Design the fixed base of a drone's outer-rotor motor. It joins the stator, the shaft's bearings and the arm. Heights are from the mounting deck, along the motor axis.

The deck has a 30 mm recess, 4 mm deep, and clearance holes for four M4 screws from below at (±10.2, ±22.8) mm. The shaft runs in two 12 x 24 x 6 mm ball bearings, whose outer faces lie at 4 and 28 mm. The stator has a 32 mm bore, and its stack sits from 13 to 28 mm. Its windings and the turning magnet ring, 84 mm outside, both start at 11 mm. Three 3.5 mm phase leads come up at x = -34 mm, y = 0 and ±6.5 mm.

The propeller pulls or pushes with 118 N, and the torque peaks at 5.2 N m. The windings are cooled by air drawn through the motor. Sixteen per drone make 800 a year.

Stator and bearings must share one axis, or the air gap is uneven. So the foot is turned from 6061, with the stator's seat and both bearing seats cut in one chucking, the lower one by back-boring.

The bearings press into 23.99 mm seats against shoulders left by a 21 mm bore, which puts their centres 18 mm apart. Outside, the tube is 31.95 mm for a glue gap in the stator's bore, with a 36 mm shoulder at 13 mm to stop it. Peak torque loads the glue with 325 N over 1,500 mm², about 0.2 MPa.

Below, a 29.95 mm pilot centres the foot in the deck. The 58 mm boss is tapped right through for the four M4 screws.

A thin flange, 88 mm across, closes the motor. It ends at 9.5 mm, 1.5 mm short of the windings and the ring. Six curved vents, 9 mm wide, are milled through it outside the boss. They let in cooling air, and the phase leads pass through one.

CAD program (CadQuery, mm):

```python
"""Motor foot."""

import math
import cadquery as cq

LEAD_IN = 0.5
MOTOR_D = 88
FOOT_BOSS_D, FOOT_BOSS_H, FOOT_TOP = 58, 7, 9.5
FOOT_PILOT_D, FOOT_PILOT_H, FOOT_PILOT_PLAY = 30, 1.5, 0.05
FOOT_SHOULDER_D, FOOT_TUBE_TOP, FOOT_BORE = 36, 28, 21
FOOT_SCREW_R, FOOT_SCREW_ANGLE = 25, 66  # four M4 on a 50 mm circle
FOOT_VENT_R, FOOT_VENT_W, FOOT_VENT_ANGLE, VENTS = 35, 9, 32, 6
BEARING_D = 24
BEARING_W = 6
BEARING_SEAT = BEARING_D - 0.01
BEARING_Z = (4, FOOT_TUBE_TOP - BEARING_W)
STATOR_BORE = 32
STATOR_Z = 13
BOND = 0.05  # glue gap on the diameter


def polar(radius, angle):
    return radius * math.cos(math.radians(angle)), radius * math.sin(math.radians(angle))


QUARTERS = [(1, 1), (-1, 1), (-1, -1), (1, -1)]
FOOT_SCREWS = [(x * polar(FOOT_SCREW_R, FOOT_SCREW_ANGLE)[0], y * polar(FOOT_SCREW_R, FOOT_SCREW_ANGLE)[1]) for x, y in QUARTERS]


def turned(outline):
    """A solid of revolution about z from (radius, height) points."""
    return cq.Workplane("XZ").polyline(outline).close().revolve(360, (0, 0, 0), (0, 1, 0))


FOOT_OUTSIDE = [((FOOT_PILOT_D - FOOT_PILOT_PLAY) / 2 - LEAD_IN, -FOOT_PILOT_H), ((FOOT_PILOT_D - FOOT_PILOT_PLAY) / 2, LEAD_IN - FOOT_PILOT_H), ((FOOT_PILOT_D - FOOT_PILOT_PLAY) / 2, 0),
                (FOOT_BOSS_D / 2, 0), (FOOT_BOSS_D / 2, FOOT_BOSS_H), (MOTOR_D / 2, FOOT_BOSS_H), (MOTOR_D / 2, FOOT_TOP), (FOOT_SHOULDER_D / 2, FOOT_TOP), (FOOT_SHOULDER_D / 2, STATOR_Z),
                ((STATOR_BORE - BOND) / 2, STATOR_Z), ((STATOR_BORE - BOND) / 2, FOOT_TUBE_TOP - LEAD_IN), ((STATOR_BORE - BOND) / 2 - LEAD_IN, FOOT_TUBE_TOP)]
FOOT_INSIDE = [(BEARING_SEAT / 2 + LEAD_IN, FOOT_TUBE_TOP), (BEARING_SEAT / 2, FOOT_TUBE_TOP - LEAD_IN), (BEARING_SEAT / 2, BEARING_Z[1]), (FOOT_BORE / 2, BEARING_Z[1]),
               (FOOT_BORE / 2, BEARING_Z[0] + BEARING_W), (BEARING_SEAT / 2, BEARING_Z[0] + BEARING_W), (BEARING_SEAT / 2, LEAD_IN - FOOT_PILOT_H), (BEARING_SEAT / 2 + LEAD_IN, -FOOT_PILOT_H)]


def foot_vent():
    inner, outer = FOOT_VENT_R - FOOT_VENT_W / 2, FOOT_VENT_R + FOOT_VENT_W / 2
    half = FOOT_VENT_ANGLE / 2
    return (
        cq.Workplane("XY")
        .moveTo(*polar(inner, -half))
        .threePointArc((inner, 0), polar(inner, half))
        .tangentArcPoint(polar(outer, half), relative=False)
        .threePointArc((outer, 0), polar(outer, -half))
        .tangentArcPoint(polar(inner, -half), relative=False)
        .close()
        .extrude(FOOT_TOP)
    )


foot, vent = turned(FOOT_OUTSIDE + FOOT_INSIDE), foot_vent()
for k in range(VENTS):
    foot = foot.cut(vent.rotate((0, 0, 0), (0, 0, 1), 360 / VENTS * k))  # cooling air; the phase leads pass through one
foot = foot.cut(cq.Workplane("XY").pushPoints(FOOT_SCREWS).circle(4 / 2).extrude(FOOT_TOP))

result = foot
```
